Inside a hub motor, this piece holds the wound stator on the standing axle, and it takes the motor's whole torque: 10 N m lasting, 15 N m at peak.

From the tyre's middle, outward positive:
- Stator stack: bore 56.00 mm, from -9.5 to 15.5. The coils start at a radius of 33 mm and stand past both ends.
- Axle seat: 18.02 mm, from -3.5 to 20, with a shoulder at -3.5. A key 6 mm wide and 14 mm long, with round ends, is centred at 8 and stands 2.5 mm out of the seat.
- The turning hub begins at 21.5.
- Motor leads cross from coils to axle at about -12.

The copper gives off some 70 W at rated torque, and part of it has to leave through the axle. The motor is closed but not dry. Both the stack and the axle are pressed in, with no later adjustment. We need 200,000 a year.

A solid aluminium disc would do the job but is mostly waste, so I make a hub, a thin web and a rim. At 200,000 a year that is a die-casting. A380 also leads heat from stack to axle.

The web sits at the outer end, from 16 to 19.5, which leaves the inner side open for the leads and 2 mm to the turning hub. The rim is turned to 56.08 mm, 0.08 mm over the stack's bore. A shoulder of about 30.5 mm radius stops the stack at 15.5 and stays clear of the coils.

The bore is turned to 18.00 mm for a light press, and the keyway is broached right through. On its straight 8 mm the key bears on 2.5 x 8 = 20 mm². At 15 N m that is about 1,460 N, or 73 MPa, under half of the casting's yield. The thinnest place is the 2 mm of hub at the keyway's corners. Six 7 mm holes pass through the web.

The model, in build123d:

```python
"""Stator carrier."""

import math
from build123d import *

def slope(degrees):
    return math.tan(math.radians(degrees))


def polar(radius, degrees, centre=(0, 0)):
    return centre[0] + radius * math.cos(math.radians(degrees)), centre[1] + radius * math.sin(math.radians(degrees))


DRAFT = 1
STACK_BORE = 56
STACK_Z = (-9.5, 15.5)
STACK_GRIP = 0.08
AXLE_SEAT = 18
AXLE_SEAT_Z = -3.5
KEY = (6, 6, 14)


def box(x, y, z, mode=Mode.ADD):
    """Adds a block between the pairs x, y and z."""
    with Locations([tuple(sum(pair) / 2 for pair in (x, y, z))]):
        Box(*(abs(b - a) for a, b in (x, y, z)), mode=mode)


def posts(points, d, tip, root, draft=DRAFT, mode=Mode.ADD):
    """Adds round bosses, or cuts cored holes: d across at the height `tip`, and widening toward `root`."""
    wide = d / 2 + abs(root - tip) * slope(draft)
    with Locations([(x, y, (tip + root) / 2) for x, y in points]):
        Cone(*((d / 2, wide) if tip < root else (wide, d / 2)), abs(root - tip), mode=mode)


def turned(profile, axis=Axis.Z, mode=Mode.ADD):
    """Adds a closed profile revolved: (radius, z) about z, or (x, radius) about x. A third number rounds its corner."""
    with BuildSketch(Plane.XZ) as section:
        Polygon(*[corner[:2] for corner in profile], align=None)
        for u, v, radius in (corner for corner in profile if len(corner) == 3):
            fillet(section.vertices().sort_by_distance((u, v, 0))[0], radius)
    revolve(section.sketch, axis, mode=mode)


def carrier_section(stock):
    """Radius and z of the stator's carrier: a hub, a web and a rim with a shoulder."""
    bore, rim, (low, high) = AXLE_SEAT / 2, (STACK_BORE + STACK_GRIP) / 2, STACK_Z
    rim_side = [(rim + 1.8 * stock, high - stock), (rim + 0.8 * stock, low)] if stock else [(rim, high), (rim, low + 0.5), (rim - 0.5, low)]
    bore_side = [(bore - 0.8 * stock, AXLE_SEAT_Z), (bore - 1.8 * stock, high + 4)] if stock else [(bore + 0.5, AXLE_SEAT_Z), (bore, AXLE_SEAT_Z + 0.5), (bore, high + 4)]
    return [(rim + 2.3, high + 4), (rim + 2.5, rim_side[0][1]), *rim_side, (rim - 2.8, low), (rim - 3.5, high + 0.5, 1), (bore + 5.7, high + 0.5, 1), (bore + 5.2, AXLE_SEAT_Z), *bore_side]


def carrier_holes():
    return [polar(19.5, 60 * k + 30) for k in range(6)]


with BuildPart() as carrier:
    turned(carrier_section(0))
    posts(carrier_holes(), 7, STACK_Z[1] + 4, STACK_Z[1], 3, Mode.SUBTRACT)
    box((0, AXLE_SEAT / 2 + 2.8), (-KEY[0] / 2, KEY[0] / 2), (AXLE_SEAT_Z, STACK_Z[1] + 4), Mode.SUBTRACT)

result = carrier.part
```
